Design the disc that breaks liquid into droplets on a crop-spraying drone. A motor above spins it, and the pilot changes its speed to change droplet size.

Datum: the end face of the spindle; z up along it.

- The spindle is 6 mm in diameter with a flat 2.4 mm from its axis, 7.5 mm long, and an M3 thread in its end.
- Liquid, 2.5 l/min, falls 12 mm from the axis.
- A fixed guard surrounds the disc: its ceiling is at z 14, and its rim, 84 mm in diameter inside, at z 2.
- Speed is up to 12,000 rpm. The motor gives 0.09 N m continuously and 0.18 N m at peak.
- The disc must come off with one screw for cleaning.
- Crop chemicals, some with fine grit.
- 1,600 a year, plus spares.

The motor's torque limits the diameter. At 76 mm the liquid needs 0.042 kg/s x 0.038² x 1,257 rad/s = 0.076 N m, which fits within 0.09 and leaves 4 mm to the guard.

I mould it in acetal, which is light and resists most crop chemicals. At the rim's 48 m/s, spinning stresses it by only about 3 MPa. The plate is 2 mm thick and plain underneath. The mould's core forms hub and ribs together, which keeps them concentric.

Liquid lands at 12 mm, between the 10 mm hub and the ribs, which begin at 15 mm. There are 24 radial ribs, 1.2 mm wide and 1.5 mm high. They carry the liquid round and share it out along the rim, and they stay 0.5 mm under the guard's edge.

The hub rises 7 mm round the spindle. Its D-shaped socket has 0.05 mm of play and takes the torque on the flat, so the single M3 screw from below only holds the disc on.

CAD program (build123d, mm):

```python
"""Spray disc. z = 0 is its underside, 2 mm below the end face of the spindle."""

from build123d import *

DISC_D = 76
DISC_T = 2
DISC_HUB = (10, 9)
DISC_RIBS = 24
SPINDLE_D = 6
SPINDLE_FLAT = 2.4


def outline(corners):
    """A sketch through corners (x, y) or (x, y, radius)."""
    if sum(a[0] * b[1] - a[1] * b[0] for a, b in zip(corners, [*corners[1:], corners[0]])) < 0:
        corners = corners[::-1]
    with BuildSketch() as sketch:
        Polygon(*[c[:2] for c in corners], align=None)
        for x, y, radius in [c for c in corners if len(c) == 3]:
            fillet(sketch.vertices().sort_by_distance((x, y, 0))[0], radius)
    return sketch.sketch


def span(x0, x1, y0, y1, radius=0):
    return outline([(x, y, radius) if radius else (x, y) for x, y in ((x0, y0), (x1, y0), (x1, y1), (x0, y1))])


def slab(sketch, start, end, plane=Plane.XY, mode=Mode.ADD):
    extrude(plane.offset(start) * sketch, amount=end - start, dir=plane.z_dir, mode=mode)


def spun(profile, at=Location(), mode=Mode.ADD):
    """Revolves corners (radius, z) about the z axis of a place."""
    revolve(at * (Plane.XZ * outline(profile)), Axis.Z.located(at), mode=mode)


def spindle_section(play=0):
    with BuildSketch() as section:
        Circle(SPINDLE_D / 2 + play)
        add(span(SPINDLE_FLAT + play, SPINDLE_D, -SPINDLE_D, SPINDLE_D), mode=Mode.SUBTRACT)
    return section.sketch


hub, high = DISC_HUB[0] / 2, DISC_HUB[1]
with BuildPart() as disc:
    spun([(1.7, 0), (DISC_D / 2 - 0.1, 0), (DISC_D / 2, DISC_T), (hub + 0.2, DISC_T, 1), (hub, high), (1.7, high)])
    with BuildSketch(Plane.XY.offset(DISC_T)):
        with PolarLocations(DISC_D / 2 - 12, DISC_RIBS):
            Rectangle(22, 1.2)
    extrude(amount=1.5, taper=2)
    slab(spindle_section(0.05), DISC_T, high, mode=Mode.SUBTRACT)

result = disc.part
```
